The mast of a crane-hung panel lifter stands on two legs that tilt through 90° in forks on a plate below; this one, 150 a year, is the leg without the lock, and carries up to 2.7 kN in any direction in its own plane, and twice that without set. Measured from the tilt axis, the mast's foot plate is welded on 163.8 mm above, the base plate lies 45 mm below, the fork is 14 mm wide, and a bush 25.07 mm in diameter and 13 mm long sits on the axis. Stop ribs 30.5 mm below the axis, 45 to 95 mm in front of it and 65 to 115 mm behind it, must catch the leg within 0.5° beyond upright and beyond 90° of backward tilt.

All the work lies in one plane, so the leg is a flat S355 profile, laser-cut from 12 mm plate. That leaves 1 mm on each side in the fork, and the bush stands out 0.5 mm at each face to take the rubbing.

The shank is 60 mm wide. Half the load crosswise at the foot would be 1.35 kN × 164 mm = 221 N·m, or 31 MPa; the full 2.7 kN gives 61 MPa. Beside the 25 mm seat, even without the toe, 35 × 12 mm of steel carries the pull at 6 MPa.

The lower end is round at the back, with a 30 mm radius, so it turns 15 mm clear of the base plate. A toe reaches 60 mm forward with its underside 30 mm below the axis. It would meet the front rib after 0.5 mm, at 0.48°, but the other leg's longer toe lands first. The straight back, also 30 mm from the axis, lands on the rear rib at 0.25° past 90°. The seat is reamed after welding, in line with the other leg's.

The model, in CadQuery:

```python
"""Leg, lying on its outer face: the tilt axis is z, x points to the rear and y up the mast."""

import cadquery as cq

ARM = 50
ARM_Z = 108
ARM_TOP = ARM_Z + ARM / 2
COLLAR = 100
COLLAR_BORE = 90.4
COLLAR_TOP = ARM_TOP + COLLAR
BEAM_TOP = COLLAR_TOP - (COLLAR - COLLAR_BORE) / 2
INDEX_T = 10
DISC_T = 2
SWIVEL_T = 12
SWIVEL_Z = BEAM_TOP + INDEX_T + DISC_T
SWIVEL_TOP = SWIVEL_Z + SWIVEL_T
TILT_H = 45
TILT_Z = SWIVEL_TOP + TILT_H
LEG_T = 12
LEG_W = 60
TOE = 60
TILT_SEAT = 25
FOOT_Z = 461


def leg_outline(toe, *front):
    """A mast leg about the tilt axis; front: its front edge from the top down. Its back lands on the rear rib; its toe stays just clear of the front one, as the other leg's lands first."""
    return (
        cq.Workplane("XY")
        .moveTo(-toe, -LEG_W / 2)
        .lineTo(0, -LEG_W / 2)
        .tangentArcPoint((LEG_W / 2, 0), relative=False)
        .polyline([(LEG_W / 2, FOOT_Z - TILT_Z), *front, (-toe, 0)], includeCurrent=True)
        .close()
    )


result = (
    leg_outline(TOE, (-LEG_W / 2, FOOT_Z - TILT_Z), (-LEG_W / 2, LEG_W / 2))
    .extrude(LEG_T)
    .faces(">Z")
    .workplane(origin=(0, 0, 0))
    .hole(TILT_SEAT)
)
```
